Design the see-through lid of a small teaching robot, 200 a year without tooling, to carry a child's hand of 50 N and to come off with a screwdriver. Measured from the front edge and centreline, it rests on two side walls of 3.2 mm sheet centred 30.2 mm either side, with 12.7 mm wide tabs pointing up at 12.7 and 129.2 mm, on two cross walls with one such tab each on the centreline, front faces at 6.35 and 132.6 mm, and on two M3 posts on the centreline at 50.8 and 101.6 mm. Below it a 35 x 46 mm circuit board is centred at 27.8 mm, with a 34.7 mm long chip lying across it, centred 3.8 mm left of the centreline, that pupils pull out with the lid on, and at the back a switch knob sticks out of a wall whose outer face is at 139.7 mm and must be reached from above.

The lid is a flat clear plate with openings, so it is laser-cut from 3.175 mm acrylic. It measures 139.7 x 70 mm: the length stops flush with the rear wall, which leaves the switch knob open to a finger.

Six slots of 13.1 x 3.6 mm drop over the tabs with 0.4 mm of play, and two 3.4 mm holes take the M3 screws. Undoing the screws frees the lid.

The access opening is 32 x 50 mm with 3 mm corner radii. It covers nearly the whole board, so the chip and an extractor pass through. It starts at 13 mm, 3.3 mm behind the front slot, and ends 4 mm before the first screw hole. The 10 mm strips beside it lie over the side walls, which carry a hand there. Between the posts, 50 N on a 50 mm strip spanning 57 mm gives about 8.5 MPa.

CAD program (OpenSCAD, mm):

```openscad
// Top plate.

$fn = 96;

INCH = 25.4;
SHEET = INCH / 8;
PLAY = 0.4;  // of a tab in its slot: takes sheet up to 3.3 thick and 0.2 of cutting error
BOX_WIDTH = 2.5 * INCH;  // over the side plates
DECK_WIDTH = 70;
TOP_LENGTH = 5.5 * INCH;
SIDE_LENGTH = 5.75 * INCH;
TAB_WIDTH = INCH / 2;
SIDE_TABS_X = [12.7, 129.2];
END_MARGIN = INCH / 4;
GRILLE_X = END_MARGIN;
REAR_X = SIDE_LENGTH - END_MARGIN - SHEET;
FLANGE_GAP = 0.8;  // takes the flange of the switch
RETAINER_X = REAR_X - FLANGE_GAP - SHEET;
// the chip lifts out through it
ACCESS_X = 13;
ACCESS_LENGTH = 32;
ACCESS_WIDTH = 50;
ACCESS_RADIUS = 3;
FRONT_STANDOFF_X = 2 * INCH;
REAR_STANDOFF_X = 4 * INCH;
STANDOFFS_X = [FRONT_STANDOFF_X, REAR_STANDOFF_X];
M3_CLEARANCE = 3.4;

// The outline, with slots for the side walls and the rear cross wall, and holes for the screws into the posts.
module deck_outline(length) {
    difference() {
        translate([0, -DECK_WIDTH / 2])
            square([length, DECK_WIDTH]);
        for (x = SIDE_TABS_X, side = [-1, 1])
            translate([x, side * (BOX_WIDTH - SHEET) / 2])
                square([TAB_WIDTH + PLAY, SHEET + PLAY], center = true);
        translate([RETAINER_X + SHEET / 2, 0])
            cross_wall_slot();
        for (x = STANDOFFS_X)
            translate([x, 0])
                circle(d = M3_CLEARANCE);
    }
}

module cross_wall_slot() {
    square([SHEET + PLAY, TAB_WIDTH + PLAY], center = true);
}

module access_opening() {
    translate([ACCESS_X + ACCESS_LENGTH / 2, 0])
        offset(r = ACCESS_RADIUS)
            square([ACCESS_LENGTH - 2 * ACCESS_RADIUS, ACCESS_WIDTH - 2 * ACCESS_RADIUS], center = true);
}

linear_extrude(height = SHEET)
    difference() {
        deck_outline(TOP_LENGTH);
        translate([GRILLE_X + SHEET / 2, 0])
            cross_wall_slot();
        access_opening();
    }
```
